A splash-proof (IP54) cover closes a bed actuator's drive. With x from the rear wall and y, z from the lead screw's axis in the seam, it covers a clevis (21.2 mm neck at x 0, 30 mm flats to x 11.5, 37 mm cup to x 33), a 53 mm wheel at x 43, a 37×12 mm bearing from x 70 to 82, a 33 mm tube from x 112 with 44 mm springs around x 200, a 4.3×30 mm slot at x 254 (290 N sideways), a 46 mm high board at x 110, y −37, and a 66×54 mm motor at x 43, z 31, y −144 to −40, with a 4 mm plate and a 27 mm barrel to y 19. It also closes on a 33×3.5 mm O-ring round the tube at x 295 and on a cable grommet, 9 mm across in its groove, at x 0, y −122, and shuts the lower half's notches for the leads at x 78, y −41.5 and −70. Screws of 4.2 mm rise to the seam at (141, ±22), (279, ±22), (88.5, −45.5) and to z 33 at (14, −138), (70, −138), (18, −25.3), (59, 23); 20,000 yearly.

The motor's top lies at z 58, while the tube needs far less height. The cover is therefore 62 mm high over the motor and its barrel and 29 mm along the tube, which saves material there. Injection moulded PA6-GF30 with 3.5 mm walls gives this stepped shell and its seats in one shot.

Ribs drawn along the pull close round the clevis, bearing, tube and springs. Four more hang from the roof to z 33 and hold the motor down and its plate lengthways. A 4 mm key enters the tube's slot and shares its torque.

All nine screw bosses are 28 mm long. Four start at z 33, where the screws arrive, instead of running 61 mm down to the seam. Each is 9.6 mm across at its tip with a 3.5 mm pilot, in which the 4.2 mm screw forms its own thread, so no inserts are needed.

The model, in build123d:

```python
"""Upper housing."""

from functools import cache
from math import asin, atan2, copysign, cos, degrees, pi, radians, sqrt, tan
from build123d import *

LENGTH, FAR_Y, HALF_H, HUMP_H = 292, 35, 29, 62
LEG_W, LEG_Y, HUMP_LEAN = 89, -152, 8
CURVE_Y, CURVE_X = -75, 31
BEVEL_Y, FLANK_X, FLANK_Y, NOSE_Y = -54, 112, -44, -32
EDGE_R, DRAFT = 4, 2
NOSE_D, NOSE_L = 50, 10
RECESS_AT, RECESS_L, RECESS_H, RECESS_DEEP = 50, 46, 32, 2.5
LUG_X, LUG_Y, LUG_L, LUG_H = 92, -19, 16, 5
WALL, RIB, SPRING_RIB, RIB_DRAFT = 3.5, 2.6, 3.2, 0.5
COLLAR_D, COLLAR_X = 46, -2
REGISTER_H = 1.5
BOSS_D = 9.6
PILOT_D = 3.5
TOWER_H = HUMP_H - HALF_H
TUBE_RIBS, BOSS_Y, CORNER_BOSS = (141, 279), 22, (88.5, -45.5)
END_TOWERS, END_TOWER_Y, REAR_TOWER, FAR_TOWER = (14, 70), -138, (18, -25.3), (59, 23)
TOWERS = [*[(x, END_TOWER_Y) for x in END_TOWERS], REAR_TOWER, FAR_TOWER]
BOSSES = [(x, y, 0) for x in TUBE_RIBS for y in (-BOSS_Y, BOSS_Y)] + [(*CORNER_BOSS, 0)] + [(x, y, TOWER_H) for x, y in TOWERS]
BEARING_RIB_Y, WEBS, CLEVIS_WEB_L = 14, (5, 17), 22
HEEL_RIB_X, TAIL_RIB_X, TAIL_RIB_Y, TAIL_RIB_L = 9, 27.5, 2, 55
UPPER_BRACES = (3, 11), (3, 11), (3, 10), (2.5, 9.5)  # from and to, out from each tower
CRADLE_PITCH = 30
CAGE_RELIEF = 48
CABLE_Y = -122
GROMMET_D = 9
FLANK = Pos(FLANK_X, FLANK_Y) * Rot(Z=degrees(atan2(NOSE_Y - FLANK_Y, LENGTH - FLANK_X))) * Pos(RECESS_AT, 0)
MODULE = 1.75
TEETH = 28
WORM_D = 12.5
CENTRES = 31
LEAD_ANGLE = degrees(asin(MODULE / WORM_D))
WORM_LEAD = pi * MODULE / cos(radians(LEAD_ANGLE))
WHEEL_D = TEETH * WORM_LEAD / pi
WHEEL_TIP = WHEEL_D + 2 * MODULE
WHEEL_X, WHEEL_W = 43, 14
MOTOR_D = 66
MOTOR_H = 54
MOTOR_L = 90
MOTOR_Y = -40
PLATE_T = 4
TUBE_D = 33
TUBE_END = 373
TUBE_X = 112
KEY_X, KEY_L, KEY_W, KEY_R = 254, 16, 4, 14.9
RING_X = 200
RING_T = 1.5
RING_D = 38.5
SPRING_D = 44
SPRING_L = 32
END_LEAD_IN, MIDDLE_LEAD_IN, LEAD_IN_H = 2.3, 0.35, 8  # ramps on the chambers' walls, which take the springs at their free length
SEAL_X = 295
SEAL_GROOVE = 38.7
CHAMBER = SPRING_L + RING_T / 2
ROD_D = 25
NECK_D = 21.2
NECK_L = 4.5
HEEL_L = 9
HEEL_FLATS = 30
CUP_D = 37
END_PLAY = 0.5
BEARING_X = 70
MAIN = (12, 37, 12)
HUB_X = WHEEL_X - WHEEL_W / 2
BOARD_X, BOARD_L, BOARD_H, BOARD_T = 110, 44, 46, 1.6
RAIL_T, RAIL_W = 4.4, 9  # slotted uprights for the board's ends
SWITCH = (27.8, 10.3, 15.9)
SWITCH_Z = 5.3
LEVER_W = 4
LEVER_UP = 3.5
BOARD_Y = -sqrt((TUBE_D / 2) ** 2 - (SWITCH_Z - LEVER_W / 2) ** 2) - LEVER_UP - SWITCH[2] - BOARD_T
KEEPER_X = 82
KEEPER_W = 10
KEEPER_T = 1.8
KEEPER_GAP = 0.3
TUBE_HOLE, NECK_HOLE, GROMMET_HOLE = TUBE_D + 0.3, NECK_D + 0.2, GROMMET_D - 0.4
BASE = (Align.CENTER, Align.CENTER, Align.MIN)
ALONG_X, ALONG_Y = Rot(Y=90), Rot(X=-90)


def turned(*outline):
    """A body of revolution about Z from (diameter, z) corners."""
    with BuildPart() as body:
        with BuildSketch(Plane.XZ):
            Polygon(*[(d / 2, z) for d, z in outline], align=None)
        revolve(axis=Axis.Z)
    return body.part


def rib(x, y, size_x, size_y, tip, root):
    """A drafted wall about (x, y); its sizes hold at its tip."""
    grow = 2 * abs(root - tip) * tan(radians(RIB_DRAFT))
    with BuildPart() as wall:
        with BuildSketch(Plane((x, y, root), x_dir=(1, 0, 0), z_dir=(0, 0, tip - root))):
            Rectangle(size_x + grow, size_y + grow)
        extrude(amount=abs(root - tip), taper=RIB_DRAFT)
    return wall.part


def brace(x, y, width, start, end, tip, root):
    """A rib from the boss at (x, y) toward the wall beside it."""
    return rib(x, y + copysign(start + end, y) / 2, width, end - start, tip, root)


def post(x, y, d, tip, root, draft=RIB_DRAFT):
    """A drafted round; its diameter holds at its tip."""
    return Pos(x, y) * turned((0, tip), (d, tip), (d + 2 * abs(root - tip) * tan(radians(draft)), root), (0, root))


@cache
def plans():
    """The motor leg and the long leg at the seam."""
    with BuildSketch() as motor_leg:
        with BuildLine():
            Polyline((0, CURVE_Y), (0, LEG_Y), (LEG_W, LEG_Y), (LEG_W, FAR_Y), (CURVE_X, FAR_Y))
            TangentArc((0, CURVE_Y), (CURVE_X, FAR_Y), tangent=(0, 1))
        make_face()
    root_x, root_y = 2 * LEG_W - FLANK_X, 2 * BEVEL_Y - FLANK_Y
    with BuildSketch() as long_leg:
        Polygon((root_x, root_y), (FLANK_X, FLANK_Y), (LENGTH, NOSE_Y), (LENGTH, FAR_Y), (root_x, FAR_Y), align=None)
    return motor_leg.sketch, long_leg.sketch


@cache
def envelope(side, inset=0):
    """The solid form of the upper (1) or lower (-1) half, set in from its outside by inset."""
    with BuildPart() as form:
        for plan, height in zip(plans(), (HUMP_H if side > 0 else HALF_H, HALF_H)):
            with BuildSketch():
                add(plan)
                if inset:
                    offset(amount=-inset, kind=Kind.INTERSECTION)
            extrude(amount=height - inset, taper=DRAFT)
            if height == HUMP_H:
                split(bisect_by=Plane(Pos(LEG_W - inset, 0) * Rot(Y=90 - HUMP_LEAN)), keep=Keep.BOTTOM)
        fillet([e for e in form.edges() if e.center().Z > 1], max(EDGE_R - inset, 1))
        rear = COLLAR_X + inset / WALL * (NECK_L - 0.2)
        with Locations(ALONG_X):
            add(turned((0, rear), (ROD_D, rear), (COLLAR_D - 2 * inset, rear + 0.4), (COLLAR_D - 2 * inset, CURVE_X), (0, CURVE_X)))
            if not inset:
                nose = turned((0, LENGTH - WALL), (NOSE_D, LENGTH - WALL), (NOSE_D, LENGTH + NOSE_L - 0.5), (0, LENGTH + NOSE_L + 1))
                add(nose.fillet(1.5, nose.edges().filter_by(GeomType.CIRCLE).sort_by(Axis.Z)[-1:]))
        split(bisect_by=Plane.XY)
    return form.part if side > 0 else form.part.mirror(Plane.XY)


def recess(outside=1):
    """The shallow pocket in the long leg's flank."""
    with BuildPart() as pocket:
        with BuildSketch(Plane(FLANK * Pos(0, RECESS_DEEP) * ALONG_Y)):
            RectangleRounded(RECESS_L, RECESS_H, 2)
        extrude(amount=-RECESS_DEEP - outside, taper=-3)
    return pocket.part


def motor_can(play=0):
    """A round can with two flats."""
    with BuildPart() as can:
        add(turned((0, 0), (MOTOR_D + play, 0), (MOTOR_D + play, 3 - MOTOR_L), (MOTOR_D - 6, -MOTOR_L), (0, -MOTOR_L)))
        Box(2 * MOTOR_D, MOTOR_H + play, 3 * MOTOR_L, mode=Mode.INTERSECT)
    return can.part


def spring_lead_ins():
    with BuildPart() as ramps:
        with BuildSketch(Plane.XZ):
            Polygon((RING_T / 2 - MIDDLE_LEAD_IN, 0), (RING_T / 2, -LEAD_IN_H / 4), (CHAMBER, -LEAD_IN_H), (CHAMBER + END_LEAD_IN, 0),
                    (CHAMBER, LEAD_IN_H), (RING_T / 2, LEAD_IN_H / 4), align=None)
        extrude(amount=SPRING_D / 2 + 2, both=True)
        mirror(about=Plane.YZ)
    return Pos(X=RING_X) * ramps.part


def board_room():
    """Close at the board's top and bottom, with a funnel at the seam."""
    with BuildPart() as room:
        for z, along, across in ((0, 1.8, 2.6), (3, 0.7, 0.6), (BOARD_H / 2 + 0.2, 0.3, 0.2)):
            with BuildSketch(Plane.XY.offset(z)):
                Rectangle(BOARD_L + along, BOARD_T + across)
        loft(ruled=True)
        mirror(about=Plane.XY)
    return Pos(BOARD_X, BOARD_Y + BOARD_T / 2 + 0.1) * room.part


def seats():
    """What ribs and floor leave free for clevis, wheel, bearing, tube, springs, seal, motor, board and grommet."""
    tube, spring, ring, shoulder, cup = TUBE_HOLE, SPRING_D + 2, RING_D + 1, MAIN[1] - 7, CUP_D + 0.1
    steps = [(NECK_HOLE, COLLAR_X - 1, COLLAR_X + NECK_L), (cup, COLLAR_X + NECK_L + HEEL_L - END_PLAY, HUB_X),
             (WHEEL_TIP + 1.4, HUB_X - 1, HUB_X + WHEEL_W + 1.2),
             (shoulder, BEARING_X - 2 * RIB, LEG_W + 1), (MAIN[1], BEARING_X - END_PLAY, BEARING_X + MAIN[2] + END_PLAY),
             (tube, TUBE_X, TUBE_END), (ring, RING_X - RING_T, RING_X + RING_T),
             (spring, RING_X - CHAMBER, RING_X - RING_T / 2), (spring, RING_X + RING_T / 2, RING_X + CHAMBER),
             (SEAL_GROOVE, SEAL_X - 2.3, SEAL_X + 2.3)]
    rooms = [ALONG_X * post(0, 0, d, a, b, 0) for d, a, b in steps]
    with BuildPart() as heel:
        with Locations(Pos(COLLAR_X + NECK_L - 0.2, 0) * ALONG_X):
            Cylinder(cup / 2, HEEL_L, align=BASE)
            Box(HEEL_FLATS + 0.2, 2 * CUP_D, 2 * CUP_D, mode=Mode.INTERSECT)
    return rooms + [heel.part, spring_lead_ins(), board_room(),
                    Pos(WHEEL_X, MOTOR_Y + 1, CENTRES) * ALONG_Y * (motor_can(0.1) + post(0, 0, CAGE_RELIEF, 0, 2 * PLATE_T - 1, 0)),
                    Pos(0, CABLE_Y) * ALONG_X * post(0, 0, GROMMET_HOLE, -1, 2 * WALL, 0)]


def housing_half(side, own_ribs, posts):
    """Shell and ribs that both halves share."""
    low, high, across = side * HALF_H, side * (HUMP_H if side > 0 else HALF_H), 3 * FAR_Y
    with BuildPart() as half:
        add(own_ribs)
        # tube guides, spring chambers and gussets of the key
        add([rib(x, 0, RIB, across, 0, low) for x in TUBE_RIBS])
        add([rib(RING_X + way * (CHAMBER + SPRING_RIB / 2), 0, SPRING_RIB, across, 0, low) for way in (-1, 1)])
        add(rib(RING_X, 0, RING_T, across, 0, low))
        add([rib(KEY_X + way * KEY_L / 4, 0, RIB, KEY_L, side * (TUBE_D / 2 + 0.5), low) for way in (-1, 1)])
        # main bearing pocket
        middle, span = BEARING_X + MAIN[2] / 2, MAIN[2] + RIB
        add([rib(middle + way * span / 2, BEARING_RIB_Y, RIB, 2 * FAR_Y, 0, high) for way in (-1, 1)])
        add([rib(middle, way * y, span, RIB, 0, high) for y in WEBS for way in (-1, 1)])
        # pocket and cradle of the clevis
        add([rib(COLLAR_X + 1 + CLEVIS_WEB_L / 2, way * WEBS[0], CLEVIS_WEB_L, RIB, 0, high) for way in (-1, 1)])
        add(rib(HEEL_RIB_X, 0, RIB, COLLAR_D, 0, side * COLLAR_D / 2))
        add(rib(TAIL_RIB_X, TAIL_RIB_Y, RIB, TAIL_RIB_L, 0, high))
        # board rails and wall behind the recess
        add([rib(BOARD_X + way * BOARD_L / 2, BOARD_Y - 0.5, RAIL_T, RAIL_W, 0, low) for way in (-1, 1)])
        add(FLANK * rib(0, 0, RECESS_L + 2 * WALL, 2 * (WALL + RECESS_DEEP), 0, low))
        add(envelope(side, WALL / 2), mode=Mode.INTERSECT)
        add([envelope(side) - envelope(side, WALL), *posts])
        add(seats() + [recess()], mode=Mode.SUBTRACT)
        with BuildSketch(Plane.XY.offset(side * KEY_R)):  # key for the tube
            with Locations((KEY_X, 0)):
                SlotOverall(KEY_L, KEY_W)
        extrude(amount=side * (HALF_H - 1 - KEY_R), taper=-RIB_DRAFT)
    return half.part


def cradle_places(play):
    return MOTOR_Y + PLATE_T + RIB / 2 + play, MOTOR_Y - RIB / 2 - play, MOTOR_Y - CRADLE_PITCH, MOTOR_Y - 2 * CRADLE_PITCH


keepers = [rib(KEEPER_X, y, KEEPER_W, KEEPER_T, KEEPER_GAP, TOWER_H + 1) for y in cradle_places(0.25)[1:3]]  # they shut the notches in which the lower half holds the leads
cradles = [rib(WHEEL_X - 2, y, LEG_W, RIB, TOWER_H, HUMP_H) for y in cradle_places(0.25)]
braces = [brace(x, y, RIB, start, end, TOWER_H + REGISTER_H + 1, HUMP_H) for (x, y), (start, end) in zip(TOWERS, UPPER_BRACES)]
with BuildPart() as upper:
    add(housing_half(1, cradles + braces + keepers, [post(x, y, BOSS_D, z, z + HALF_H - 1) for x, y, z in BOSSES]))
    add([post(x, y, PILOT_D, z, z + HALF_H - WALL, -RIB_DRAFT) for x, y, z in BOSSES], mode=Mode.SUBTRACT)
    with BuildSketch(Plane.XY.offset(HALF_H)):
        with Locations((LUG_X, LUG_Y)):
            SlotOverall(LUG_L, WALL, rotation=90)
    extrude(amount=LUG_H, taper=DRAFT)

result = upper.part
```
